Each rotor arm of a cargo drone folds 90 degrees sideways by hand. Your part ends the outer arm at that joint. The datum is the point midway between the joint's two vertical 20 mm pins, at the arm's mid-height. The pins stand 55 to either side of it. One is the hinge, and the other is drawn to fold the arm.

The arm is a box tube of 120 x 150 with 2 mm walls and 8 mm outer corners, and begins 30 outward. Its top and its bottom each have three 6.6 mm holes for M6 screws, 65 outward: one in the middle and one 36 to either side. Measured downward, the body's half of the joint has lugs at 58 to 68, -57.8 to -48 and -78 to -68.2. They reach 18 past the pin line, and its face stands 18.25 behind that line.

The rotors pull up with 2.2 kN at 1,440 outward. A bundle of leads 60 wide runs through the joint, and its plugs, up to 40 across, must pass. A rubber guide of 101 x 89 with 12.5 mm corners, 6 thick, is then pressed into your part round the leads and holds them. The part lives in rain and dust. 180 a year.

The moment is 2.2 kN x 1.44 m = 3.2 kN m. The lug groups lie 126 apart in height, so each pin carries 12.6 kN at top and bottom. I mill the part from 7075, give it a chromate conversion coat all over and paint it, with the spigot, the pin holes and the threads masked: the glue must not sit on paint, and the pins need their fit. The conversion coat is about a micrometre thick and keeps the unpainted pin holes from corroding in the rain.

Its three lugs fill the gaps between the body's lugs with 0.2 mm of play, so each pin is in double shear at both levels. The 10 mm middle lug sees 12,600 / (10 x 20) = 63 MPa of bearing pressure. The lugs end 18 from the pins both in front and at the side. They therefore meet the other half's face at both ends of the swing.

A hollow spigot 70 long goes into the tube, with 0.2 mm all round for glue. Its top and bottom are 8 thick, for the bending and for six M6 threads. Its sides are only 2.5. A window of 100 x 88 passes plugs and leads, then grips the rubber guide with 0.5 mm of squeeze at each edge.

The part in build123d (millimetres):

```python
"""Fold fitting. The origin is midway between the pins at the arm's mid-height; x points toward the body and z down."""

import math
from functools import cache
from build123d import *

ARM_W = 120
ARM_H = 150
ARM_WALL = 2
ARM_R = 8
SPIGOT_BOND = 0.2
PIN_Y = 55
PIN_D = 20
NOSE_R = 18
FOLD_PLAY = 0.25
COLLAR_BACK, COLLAR_FLOOR, COLLAR_HALF, COLLAR_SIDE, FOLD_SPIGOT = 30, 26, 78, PIN_Y + NOSE_R, 70
LUGS = ((68.2, 78), (48, 57.8), (-68, -58))  # a fitting turned end for end fills the gaps of its twin
FOLD_WINDOW = (100, 88)
FOLD_SIDE = 2.5
FOLD_FLANGE = 8
FOLD_SCREW_X, FOLD_SCREWS_Y = 65, (-36, 0, 36)
HANGING = (Align.CENTER, Align.CENTER, Align.MAX)
CUT = Mode.SUBTRACT
BOTH = (1, -1)


def within(outer, inner):
    return [a * b for a in outer for b in inner]


def spots(points, z=0):
    return [Pos(x, y, z) for x, y in points]


def rounded(points, radii):
    """A line through points, with an arc of the given radius at each corner; 0 leaves it sharp."""
    points, edges = [Vector(p) for p in points], []
    last = points[0]
    for before, corner, after, radius in zip(points, points[1:], points[2:], radii):
        back, on = (before - corner).normalized(), (after - corner).normalized()
        half = math.radians(back.get_angle(on)) / 2
        start, end = corner + back * (radius / math.tan(half)), corner + on * (radius / math.tan(half))
        if (start - last).length > 1e-6:
            edges.append(Edge.make_line(last, start))
        if radius:
            edges.append(Edge.make_three_point_arc(start, corner + (back + on).normalized() * (radius / math.sin(half) - radius), end))
        last = end
    return Wire([*edges, Edge.make_line(last, points[-1])])


def outline(points):
    """A face inside corners (x, y) or (x, y, radius); the first one is sharp."""
    flat = [p[:2] for p in points]
    return Face(rounded([*flat, flat[0]], [p[2] if len(p) > 2 else 0 for p in points[1:]]))


def holes(d, places, depth):
    """Plain holes, each from its place against that place's +z."""
    with Locations(*places):
        Cylinder(d / 2, depth, align=HANGING, mode=CUT)


FLIP = [Rot(0, 0, 0), Rot(180, 0, 0)]  # lower and upper half of an arm
FOLD_SCREWS = within(FLIP, spots([(-FOLD_SCREW_X, y) for y in FOLD_SCREWS_Y], ARM_H / 2))
spigot = lambda wall: (ARM_W - 2 * (wall + SPIGOT_BOND), ARM_H - 2 * (wall + SPIGOT_BOND))


def fitting(wall):
    """A hollow spigot, a collar and three lugs. The lugs' edges meet the twin's collar when the arm is spread, their sides when it is folded."""
    face, end, (width, height) = -NOSE_R - FOLD_PLAY, -COLLAR_BACK - FOLD_SPIGOT, spigot(wall)
    with BuildPart() as part:
        with BuildSketch(Plane.YZ.offset(end)):
            RectangleRounded(width, height, ARM_R - wall)
        extrude(amount=FOLD_SPIGOT)
        chamfer(part.faces().sort_by(Axis.X)[0].edges(), 1)
        with BuildSketch(Plane.YZ.offset(-COLLAR_BACK)):
            Rectangle(2 * COLLAR_SIDE, 2 * COLLAR_HALF)
            with Locations(*[(s * (ARM_W / 2 + 22), 0) for s in BOTH]):
                RectangleRounded(40, 80, 10.5, mode=CUT)
        extrude(amount=COLLAR_BACK + face)
        for low, high in LUGS:
            plan = [(face, -COLLAR_SIDE), (NOSE_R, -COLLAR_SIDE, NOSE_R), (NOSE_R, COLLAR_SIDE, NOSE_R), (face, COLLAR_SIDE)]
            extrude(Pos(0, 0, low) * outline(plan), high - low, dir=(0, 0, 1))
        with BuildSketch(Plane.YZ.offset(end)):
            RectangleRounded(width - 2 * FOLD_SIDE, height - 2 * FOLD_FLANGE, 12)
        extrude(amount=-end - COLLAR_FLOOR, mode=CUT)
        with BuildSketch(Plane.YZ.offset(face)):
            RectangleRounded(*FOLD_WINDOW, 12)
        extrude(amount=-COLLAR_BACK, mode=CUT)
        holes(PIN_D, spots([(0, s * PIN_Y) for s in BOTH], COLLAR_HALF), 2 * COLLAR_HALF)
        holes(6, FOLD_SCREWS, wall + SPIGOT_BOND + FOLD_FLANGE)
    return part.part


@cache
def make_fold_fitting():
    return fitting(ARM_WALL)


result = make_fold_fitting()
```
